Please design the door that closes the cell bay in a toy's back. A parent opens it with a screwdriver; a child must not.

Datum: the screw's axis, with z up and x sideways. The door lies in a recess 1.6 mm deep. The recess is 45.7 mm wide, ends at z 61.45 and is open below. Under z 4 the housing narrows to a tongue 11 to 13 mm wide, which takes the screw and ends at z -4. In the recess's top edge are two slots at x ±7.3, each 5.6 mm wide, reaching 1.5 mm inward from the recess floor. They run up through the 2.3 mm of housing above the recess.

The screw is 2.3 x 10. A 4 mm clip on it, 1.75 mm under the head, must stay behind the door. A speaker sounds through 19 holes of 3 mm in the bay's floor: one at z 44.7, six around it at radius 4.6 and twelve at 9.2.

Three cells, 70 g together, strike the door when the toy is dropped from 850 mm. We need 200,000 a year.

One screw has to hold a door 65 mm high, so the top edge must hold itself. Two tabs, 5 mm wide and 1.3 mm thick, stand out 1.6 mm from it and enter the slots. The door is hooked in at a slant and swung shut, and the screw then holds the lower end.

It is a flat ABS moulding, 1.6 mm thick to lie flush, with 0.15 mm of gap to the recess. A tongue covers the housing's own and carries the screw in a 2.6 mm hole. That hole passes the thread but not the 4 mm clip, so the screw stays with the door. The clip sits 0.15 mm behind the door, and pushes it out as the screw is undone.

The 19 holes repeat those in the bay's floor. Three ribs, 0.4 mm proud, give a thumb some grip. The mould is gated at the tongue's lower end, which no wall faces, so the gate mark touches nothing.

The model, in CadQuery:

```python
"""Battery door, drawn in its place on the toy: the screw's axis, the brief's datum, is at x 0, z 102.3, and the outer face is at y 42 and looks to +y."""

import math
import cadquery as cq


def polar(r, degrees, centre=(0, 0)):
    return centre[0] + r * math.cos(math.radians(degrees)), centre[1] + r * math.sin(math.radians(degrees))


WALL = 1.6
DRAFT = 1  # degrees: on the door's edge, tabs and ribs
CLEAR_D = 2.6
BACK_Y = 42
BAY_Z = 108
CELL_PITCH = 14.6
CELL_L = 50.3
CELL_SPRING_L = 4
CONTACT_T = 0.4
DIMPLE_H = 0.5
BAY_TOP = BAY_Z + CELL_L + CELL_SPRING_L + 2 * CONTACT_T + DIMPLE_H
DOOR_W, DOOR_Z = 45.4, 106.6
DOOR_TONGUE = [(5, 98.8), (6.6, 114.4), (-6.6, 114.4), (-5, 98.8)]  # its sides run on into the door
DOOR_SCREW, DOOR_TABS, DOOR_TAB_W, DOOR_TAB_L = (0, 102.3), (-CELL_PITCH / 2, CELL_PITCH / 2), 5, 1.6
DOOR_GRIPS = (124, 126.5, 129)
SPEAKER_Z = 147
SOUND_HOLES = [(0, SPEAKER_Z), *(polar(r, 360 * k / n, (0, SPEAKER_Z)) for r, n in ((4.6, 6), (9.2, 12)) for k in range(n))]
SOUND_HOLE_D = 3

inner = WALL - BACK_Y

# panel and screw tongue, with the corners of the outline rounded
tongue = cq.Workplane("XZ").workplane(offset=inner).polyline(DOOR_TONGUE).close().extrude(-WALL, taper=DRAFT)
door = (
    cq.Workplane("XZ")
    .workplane(offset=inner)
    .center(0, (DOOR_Z + BAY_TOP) / 2)
    .rect(DOOR_W, BAY_TOP - DOOR_Z)
    .extrude(-WALL, taper=DRAFT)
    .union(tongue)
    .edges()
    .filter(lambda e: e.BoundingBox().ylen > WALL / 2)
    .fillet(0.5)
)

tabs = (
    cq.Workplane("XZ")
    .workplane(offset=inner)
    .pushPoints([(x, BAY_TOP + (DOOR_TAB_L - 2.4) / 2) for x in DOOR_TABS])
    .rect(DOOR_TAB_W, DOOR_TAB_L + 2.4)
    .extrude(1.3, taper=DRAFT)
)
grips = (
    cq.Workplane("XZ")
    .workplane(offset=0.1 - BACK_Y)
    .pushPoints([(0, z) for z in DOOR_GRIPS])
    .rect(12, 1)
    .extrude(-0.5, taper=DRAFT)
)
holes = (
    cq.Workplane("XZ")
    .workplane(offset=inner + 0.1)
    .pushPoints([DOOR_SCREW])
    .circle(CLEAR_D / 2)
    .pushPoints(SOUND_HOLES)
    .circle(SOUND_HOLE_D / 2)
    .extrude(-(WALL + 1.1))
)

result = door.union(tabs).union(grips).cut(holes)
```
